Design the bracket that hinges one drive wheel's arm under a mobile robot's chassis.

Datum: the hinge axis, level and across the robot, at the arm's middle. The chassis is a flat 5 mm plate with its underside 33 mm above the axis. You may drill it, and tools reach it from above.

The arm is 26 mm wide, rises at most 14 mm above the axis, trails rearward and swings 6.5 degrees each way. It is pinned to a 12 mm shaft that turns in two polymer bushes, 14 mm outside and 10 mm long. Their 20 x 1 mm flanges take the arm's side thrust.

A spring seat begins 23 mm behind the axis and the tyre 33 mm outboard of the datum. Stay within 20 mm below the axis.

Worst load: 325 N upward at the tyre, 55 mm outboard, with 145 N of drive along the floor. Disinfectant may splash it. We need 400 a year.

The tyre stands outboard, so the bracket mainly resists twisting. The two loads give couples of 17.9 and 8.0 N m, together 19.6 N m. Over bush centres 38.4 mm apart that is 510 N a bush. Direct loads add about 100 N: 610 / (12 x 10) = 5.1 MPa, which is easy for a polymer bush.

I mill it from one piece of 6061-T6. Both bores are reamed in one pass, so the shaft finds them in line. The gap is 28.4 mm: the arm, two 1 mm flanges and 0.4 mm of play. Each cheek is 10.8 mm thick and supports the bush over its whole length.

The slot's floor lies 16 mm above the axis, clear of the arm. That leaves a 17 mm sole for four M5 threads, 11 mm deep and 39 x 22 mm apart, screwed from above.

The block is 34 mm long. Its hinge sits 5 mm ahead of the middle, so it ends 22 mm behind the axis, just short of the spring seat. At least 5 mm of metal remains round the bores.

The model, in CadQuery:

```python
"""Clevis. It hangs by its sole under the chassis, and is drawn upside down: z = 0 is the sole's face against the chassis,
z points down and y to the front. The hinge axis lies at y = 5, z = 33."""

import cadquery as cq

STANDING = (True, True, False)
CHASSIS_Z = 85  # the chassis's underside, above the floor
ARM_EYE = 12
PIVOT_Y = -88
PIVOT_Z = 52
BUSH = (14, 10, 20, 1)
CLEVIS_W, CLEVIS_L, CLEVIS_GAP, CLEVIS_SCREWS, CLEVIS_THREAD, CLEVIS_FLOOR = 50, 34, 28.4, (39, 22), 11, 17
CLEVIS_Y, CLEVIS_H = PIVOT_Y - ARM_EYE + CLEVIS_L / 2, CHASSIS_Z - PIVOT_Z + ARM_EYE
CLEVIS_BORE = (CLEVIS_Y - PIVOT_Y, CHASSIS_Z - PIVOT_Z)


def level(z):
    return cq.Workplane("XY", origin=(0, 0, z))


def facing_side(x):
    """Sketch axes y and z; the normal is +x."""
    return cq.Workplane("YZ", origin=(x, 0, 0))


def screw_holes(d, depth):
    return level(0).rarray(*CLEVIS_SCREWS, 2, 2).circle(d / 2).extrude(depth)


result = (
    level(0)
    .box(CLEVIS_W, CLEVIS_L, CLEVIS_H, centered=STANDING)
    .cut(level(CLEVIS_FLOOR).box(CLEVIS_GAP, 2 * CLEVIS_L, CLEVIS_H - CLEVIS_FLOOR, centered=STANDING))
    .cut(facing_side(-CLEVIS_W / 2).center(*CLEVIS_BORE).circle(BUSH[0] / 2).extrude(CLEVIS_W))
    .faces("<X or >X")
    .edges("%CIRCLE")
    .chamfer(0.5)
    .cut(screw_holes(5, CLEVIS_THREAD))
    .cut(screw_holes(4.2, CLEVIS_THREAD + 3))
)
```
